The battery tray of a drone is a thin sheet with a removable stop at its front. Each long edge needs a part that stiffens the sheet and carries one end of that stop. Datum: middle of the tray's underside; x lengthways, y toward this edge, z up.

- Tray: 200 mm long, 2.28 mm thick, edge at y = 81.5.
- It is fixed by three M3 x 6 screws from above, at x = -60, 0 and 60, y = 76.5.
- The stop rests at z = 5. A knob with an M4 stud clamps it against the outer side, at y = 94; the stud enters at x = -79, z = -1 and reaches 7 mm in.
- The stop pushes 59 N along x on the stud when the batteries surge.
- The same part must fit the left and the right edge.
- 2,400 a year.

Everything but the threads is the same along the whole 200 mm, so this is an extrusion, sawn to length. 6063-T6 extrudes cleanly and anodises well.

The section is a round bead of 12 mm with a flat ledge. The bead's top is at z = 5, where the stop rests, and its outer side at y = 94, where the stop is clamped. It is deep enough for 8 mm of M4 thread, 1 mm more than the stud needs, and it stiffens the sheet's edge.

The ledge is 4 mm thick and reaches 9.5 mm under the tray. The M3 screws have 3.7 mm left below the sheet, so they find thread over nearly all of it and do not stick out.

Knob threads at both x = -79 and x = 79 let one rail, turned end for end, serve either side.

The part in OpenSCAD (millimetres):

```openscad
// Tray rail. Here y = 0 is the middle of the bead, 88 mm out from the tray's middle; x and z are as in the brief.

$fn = 96;
eps = 0.01;

PITCH = 0.7; // M4
TRAY_L = 200;
RAIL_Y = 88;
RAIL_Z = -1;
RAIL_D = 12;
LEDGE_W = 16;
LEDGE_T = 4;
RAIL_SCREW_XS = [-60, 0, 60];
RAIL_SCREW_Y = 76.5;
KNOB_X = -79;
KNOB_TAP = 8;
SIDES = [-1, 1];


// A drilled hole that runs down from the origin.
module bore(d, depth) {
    translate([0, 0, -depth])
        cylinder(d = d, h = depth + 1);
}

// A blind thread that runs down from the origin, with the tap drill's hole under it.
module tapped(d, depth) {
    core = (d - PITCH) / 2;
    under = depth + 3 * PITCH;
    rotate_extrude()
        polygon([
            [0, 1], [d / 2, 1], [d / 2, -depth], [core, -depth],
            [core, -under], [0, -under - 0.6 * core]
        ]);
}

// A bead with a ledge for the tray, whose top is at 0.
module rail_section() {
    translate([0, RAIL_Z])
        circle(d = RAIL_D);
    translate([-LEDGE_W, -LEDGE_T])
        square([LEDGE_W, LEDGE_T]);
}

difference() {
    rotate([90, 0, 90])
        linear_extrude(TRAY_L, center = true)
            rail_section();

    for (x = RAIL_SCREW_XS)
        translate([x, RAIL_SCREW_Y - RAIL_Y, 0])
            bore(3, LEDGE_T + eps);

    // at both ends, so that one rail serves both sides
    for (s = SIDES)
        translate([s * KNOB_X, RAIL_D / 2, RAIL_Z])
            rotate([-90, 0, 0])
                tapped(4, KNOB_TAP);
}
```
